- Drives two impellers and a priming screw in a submerged pump, hanging from the motor's shaft. Heights count from the pump's lowest face.
- Impellers, sleeves and a bearing ring slide on from below and fill the length from 16 to 143 mm, with bores of 12.04 to 12.2 mm. Under them come an M8 washer and an M8 lock nut, down to 5.2 mm.
- Impeller plates, 1.5 mm thick, lie at 76 and 116.5 mm. Their bores are crosses with arms 6.1 mm wide and 12.2 mm across.
- Mechanical seal for a 12 mm shaft, from 255 to 281 mm; its spring presses down with 30 N.
- A coupling grips 12 mm from 310 mm up, with a 5 mm cross pin at 322 mm. The motor's shaft ends at 336 mm.
- 1.8 N m, 200 N downward, up to 3,450 rpm.
- Coolant at 0 to 80 °C. 10,000 a year.

Everything below the seal slides on from one end, so the shaft steps up from an M8 thread to 12 mm and then to a shoulder at 143 mm, against which the nut clamps the stack. It is turned from 316 bar, which resists pitting in the wet crevices under the sleeves better than 304.

Between the stack and the seal the shaft keeps the bar's 15.875 mm. That gives both shoulders, one for the stack and one for the seal, and makes this stretch (15.875 / 12)⁴ = 3 times as stiff as 12 mm.

The impellers' drive should not depend on the nut's grip. Four rebates leave splines 6 mm wide, which run 5 mm past the upper impeller. The round core between them is 8.5 mm, where 1.8 N m causes 15 MPa.

The thread ends in a 6.2 mm relief inside the lowest hub, so the nut clamps the hub and not the shaft's own step. The shaft is 328 mm long and stops 4 mm short of the motor's. The pin's hole is 10 mm from the end.

CAD program (build123d, mm):

```python
"""Pump shaft. Its lower end is at z = 0, which is 4 mm above the pump's lowest face."""

from build123d import *

FLANGE_Z = 267
STAGE = 40.5
INLET_H = 54
SEAMS = [INLET_H + k * STAGE for k in range(4)]
SHROUD_Z = 15
BACK_T = 1.5
VANE_H = 7
JOURNAL_H = 14
BAR_D = 15.875
BACK_Z = SHROUD_Z + VANE_H
SLEEVE_H = STAGE - BACK_T - JOURNAL_H
SHAFT_Z = 4
NUT_M = 8
THREAD_L = 14
RELIEF_D = 6.2
RELIEF_W = 3
SHAFT_D = 12
SPLINE_W = 6
SPLINE_L = 119
SPLINE_RUNOUT = 7.938
SHOULDER_Z = SEAMS[1] + BACK_Z + BACK_T + SLEEVE_H
SEAL_Z = 255
SHAFT_GAP = 4
PIN_D = 5
PIN_DROP = 12
HEAD_H = 99
MOTOR_Z = FLANGE_Z + HEAD_H
STUB_L = 30
COUPLING_Z = MOTOR_Z - STUB_L - SHAFT_GAP / 2
SHAFT_L = COUPLING_Z - SHAFT_GAP / 2 - SHAFT_Z


def turned(*outline):
    """A body of revolution from its (radius, height) corners."""
    with BuildPart() as body:
        with BuildSketch(Plane.XZ):
            Polygon(*outline, align=None)
        revolve(axis=Axis.Z)
    return body.part


def stepped(start, *steps):
    """A round body from its steps: (diameter, height at which it ends)."""
    starts = [start, *(z for _, z in steps)]
    return turned((0, start), *[(d / 2, z) for (d, end), begin in zip(steps, starts) for z in (begin, end)], (0, starts[-1]))


with BuildPart() as shaft:
    add(stepped(0, (NUT_M, THREAD_L), (RELIEF_D, THREAD_L + RELIEF_W), (SHAFT_D, SHOULDER_Z - SHAFT_Z), (BAR_D, SEAL_Z - SHAFT_Z), (SHAFT_D, SHAFT_L)))
    ends = shaft.edges().filter_by(GeomType.CIRCLE).sort_by(Axis.Z)
    chamfer([ends[0], ends[-1]], 1)
    for side in (-1, 1):  # four rebates leave the splines
        with BuildSketch(Plane.XZ.offset(side * SPLINE_W / 2)):
            with GridLocations(SPLINE_W + SPLINE_RUNOUT, 0, 2, 1):
                SlotCenterToCenter(2 * SPLINE_L, SPLINE_RUNOUT, rotation=90)
        extrude(amount=side * SHAFT_D, mode=Mode.SUBTRACT)
    with Locations(Pos(0, 0, COUPLING_Z - PIN_DROP - SHAFT_Z) * Rot(90, 0, 0)):
        Hole(PIN_D / 2)

result = shaft.part
```
